A small brushless motor drives the first wheel of a servo's gear train through this pinion.

- Motor shaft: 1.47 mm across, with a flat 0.15 mm deep over its last 4 mm.
- Wheel: 29 teeth, module 0.3, pressure angle 20°, profile shift -0.4, at a centre distance of 5.85 mm. Its 2.5 mm face begins 1 mm above the start of the flat.
- The motor goes in with the pinion already on it, through a 5 mm hole.
- Speed up to 22,000 rpm, torque 38 mN m for a second at a time, in both directions, in grease.
- The shaft overhangs the motor's bearing.
- 1,200 a year; the finest hob is module 0.3.

The centre distance fixes the tooth count: 2 x 5.85 / 0.3 = 39, less 29, gives 10 teeth. A shift of +0.4 matches the wheel and removes nearly all the undercut that a 10-tooth pinion would have. The tips are 3.84 mm across and pass the 5 mm hole.

The pinion is turned from 16MnCr5, broached, hobbed and case-hardened, because each of its teeth meets the wheel 22,000 times a minute. The tooth force is small: 38 / 1.5 = 25 N.

The bore is 1.5 mm with a matching flat. It leaves 0.03 mm for a retaining compound and 0.5 mm of steel under the tooth roots. The flat carries the torque if the bond should fail. At 4 mm long, the pinion uses the whole flat and overlaps the wheel by 1 mm below and 0.5 mm above.

The part in build123d (millimetres):

```python
"""Motor pinion."""

from math import acos, cos, degrees, pi, radians, sin, tan
from typing import NamedTuple
from build123d import *

def polar(radius, angle, centre=(0, 0)):
    return centre[0] + radius * cos(radians(angle)), centre[1] + radius * sin(radians(angle))


class Gear(NamedTuple):
    module: float
    teeth: int
    shift: float
    backlash: float
    pressure: float = 20

    @property
    def tip(self):
        return self.module * (self.teeth + 2 + 2 * self.shift)

    @property
    def root(self):
        return self.module * (self.teeth - 2.5 + 2 * self.shift)


def stage(module, pinion, wheel, shift, backlash):
    return Gear(module, pinion, shift, 0), Gear(module, wheel, -shift, backlash)


MOTOR_PINION, WHEEL_1 = stage(0.3, 10, 29, 0.4, 0.04)
OUTPUT_AT = (0, 0)
MOTOR_SHAFT_D = 1.5
MOTOR_PINION_W = 4
SHAFT_FLAT = 0.15


def flatted(play=0):
    """The pinion's bore with its flat; a play of 0.03 gives the section of the motor shaft's end."""
    with BuildSketch() as s:
        Circle((MOTOR_SHAFT_D - play) / 2)
        with Locations(((MOTOR_SHAFT_D - play) / 2 - SHAFT_FLAT, 0)):
            Rectangle(MOTOR_SHAFT_D, MOTOR_SHAFT_D, align=(Align.MIN, Align.CENTER), mode=Mode.SUBTRACT)
    return s.sketch


def half_tooth(gear, radius):
    """Half the angle that a tooth spans at a radius, in degrees."""
    pressure, pitch_r = radians(gear.pressure), gear.module * gear.teeth / 2
    thick = gear.module * (pi / 2 + 2 * gear.shift * tan(pressure)) - gear.backlash
    roll = acos(min(1, pitch_r * cos(pressure) / radius))
    return degrees(thick / (2 * pitch_r) + tan(pressure) - pressure - tan(roll) + roll)


def toothed(gear, tip=None):
    """Involute teeth, the first on +x; each flank is an arc through three points of the involute."""
    low, high = gear.root / 2, (tip or gear.tip) / 2
    start = max(low, gear.module * gear.teeth / 2 * cos(radians(gear.pressure)))
    flank = [(r, half_tooth(gear, r)) for r in (start, (start + high) / 2, high)]
    left, right = ([polar(r, side * a) for r, a in flank] for side in (1, -1))
    with BuildSketch() as tooth:
        with BuildLine():
            Polyline(left[0], OUTPUT_AT, right[0])
            ThreePointArc(*right)
            ThreePointArc(right[2], (high, 0), left[2])
            ThreePointArc(*left[::-1])
        make_face()
        Circle(low / 2, mode=Mode.SUBTRACT)
    with BuildSketch() as s:
        Circle(low)
        with PolarLocations(0, gear.teeth):
            add(tooth.sketch)
    return s.sketch


with BuildPart() as p:
    with BuildSketch():
        add(toothed(MOTOR_PINION))
        add(flatted(), mode=Mode.SUBTRACT)
    extrude(amount=MOTOR_PINION_W)

result = p.part
```
